The upper blades of a toy helicopter sit in a two-part grip that rocks on the rotor head to change their pitch; this is its upper part. From the rocking axis (heights in mm) and the mast, the head has Ø0.9 trunnions out to 3.3 along the blades, and a cross of 2.6 radius up to +1.3, on which the grip's lower part stops the tilt at 15.4° each way. A boss for the head's screw rises through the ring to +4.2; it is 2.0 wide with corners of 0.6 radius, and reaches 2.6 from the mast each side, at 45° to the blades. The lower part meets this one at height 0 and has Ø2.0 posts at 5.6 each side, ending at +0.75. On them swing blade roots, 0.9 thick and Ø3.1, centred at height 0, which the screws must not pinch. The screws are Ø1.0 × 4 with Ø2.3 heads, and each blade pulls with 2 N. Indoor use, 200,000 a year.

The cap has to surround the head and reach both blades, so I make it a ring with two tapering ends. It is PA6, 1.1 mm thick, and comes from a two-plate mould.

A groove of 1.0 mm diameter along the blades forms the upper half of the trunnions' bearings. The ring's opening has a 3.0 mm radius, cut off at 2.7 mm toward the blades so that the trunnions have something to bear in. At the full tilt of 15.4° the opening still clears the cross's top edge by 3.0 − (2.6 × cos 15.4° + 1.3 × sin 15.4°) = 0.15 mm. The screw's boss comes closer: level with the cap's top edge its corner lies 1.41 mm along the blades and 2.61 mm across them, which leaves 3.0 − √(1.41² + 2.61²) = 0.03 mm. The bearings have 0.05 mm of play either way, so the cap as drawn can touch the boss before the lower part makes the stop. With that play taken up sideways the lower part stops the tilt only at 16.9°, and the ring can also slide 2.7 − 2.6 = 0.1 mm along the blades before it meets the cross; the boss's corner then lies √(1.52² + 2.71²) = 3.11 mm out. Before the mould is made, the cap's opening must grow to a 3.2 mm radius, which leaves 0.09 mm even then and a ring 0.7 mm wide; the lower part keeps its 3.0 mm.

From 3.95 mm outward the underside steps up to +0.5, which frees the blade roots. There a 2.05 mm socket, 0.25 mm deep, lands on each post's top, so the screw clamps the post and not the blade. A 0.2 mm pad over each socket brings the screw head to +1.3.

The model, in CadQuery:

```python
"""Grip cap."""

from math import acos, cos, sin
import cadquery as cq

PLAY = 0.1
LEAD_IN = 0.15
RUNNING = 0.2
CLOSE = 0.05
SMALL_SCREW_D = 1.0
SMALL_CLEAR_D = 1.1
HINGE_R = 5.6
ROOT_R = 1.55
ROOT_T = 0.9
FORK_T = 0.6
HUB_L = 14.2
HUB_W = 2 * ROOT_R
POST_D = 2 * SMALL_SCREW_D
POST_SOCKET = 0.25
FORK_GAP = ROOT_T + PLAY
FORK_Z = FORK_GAP / 2 + FORK_T
NUT_D = 2.4
CAP_PAD_H = 0.2
CROSS_R = 2.6
GRIP_R, GRIP_BORE_R = 3.9, 3.0
TRUNNION_D, TRUNNION_END = 0.9, 3.3


def double_pear(big, small, reach):
    """A circle round the origin and a smaller one at either side of it, with their tangents."""
    a = acos((big - small) / reach)
    x0, y0 = big * cos(a), big * sin(a)
    x1, y1 = reach + small * cos(a), small * sin(a)
    return (
        cq.Workplane("XY")
        .moveTo(-x0, y0)
        .threePointArc((0, big), (x0, y0))
        .lineTo(x1, y1)
        .threePointArc((reach + small, 0), (x1, -y1))
        .lineTo(x0, -y0)
        .threePointArc((0, -big), (-x0, -y0))
        .lineTo(-x1, -y1)
        .threePointArc((-reach - small, 0), (-x1, y1))
        .close()
    )


def post_discs(d, z0, z1):
    """A disc at each post, from z0 to z1."""
    return (
        cq.Workplane("XY", origin=(0, 0, z0))
        .pushPoints([(-HINGE_R, 0), (HINGE_R, 0)])
        .circle(d / 2)
        .extrude(z1 - z0)
    )


def post_sockets(cap):
    """Two sockets, which locate a cap on the posts, each under the pad for its screw's head."""
    return (
        cap.union(post_discs(NUT_D, FORK_Z, FORK_Z + CAP_PAD_H))
        .cut(post_discs(POST_D + CLOSE, FORK_GAP / 2, FORK_GAP / 2 + POST_SOCKET))
        .cut(post_discs(SMALL_CLEAR_D, FORK_GAP / 2, FORK_Z + CAP_PAD_H))
    )


def grip_plate():
    """One half of the ring, above the grip's axis. It is stepped at both ends for the blade roots, which fold against the steps."""
    step = HINGE_R - ROOT_R - PLAY
    bore = (
        cq.Workplane("XY")
        .circle(GRIP_BORE_R)
        .extrude(FORK_Z)
        .intersect(cq.Workplane("XY").box(2 * CROSS_R + RUNNING, 2 * GRIP_R, 4 * FORK_Z))
    )
    middle = (step + HUB_L) / 2
    steps = (
        cq.Workplane("XY")
        .pushPoints([(-middle, 0), (middle, 0)])
        .box(HUB_L - step, 2 * GRIP_R, FORK_GAP)
    )
    trunnions = (
        cq.Workplane("YZ")
        .circle((TRUNNION_D + PLAY) / 2)
        .extrude(TRUNNION_END + LEAD_IN, both=True)
    )
    return (
        double_pear(GRIP_R, HUB_W / 2, HINGE_R)
        .extrude(FORK_Z)
        .cut(bore)
        .cut(steps)
        .cut(trunnions)
    )


def make_grip_cap():
    return post_sockets(grip_plate())


result = make_grip_cap()
```
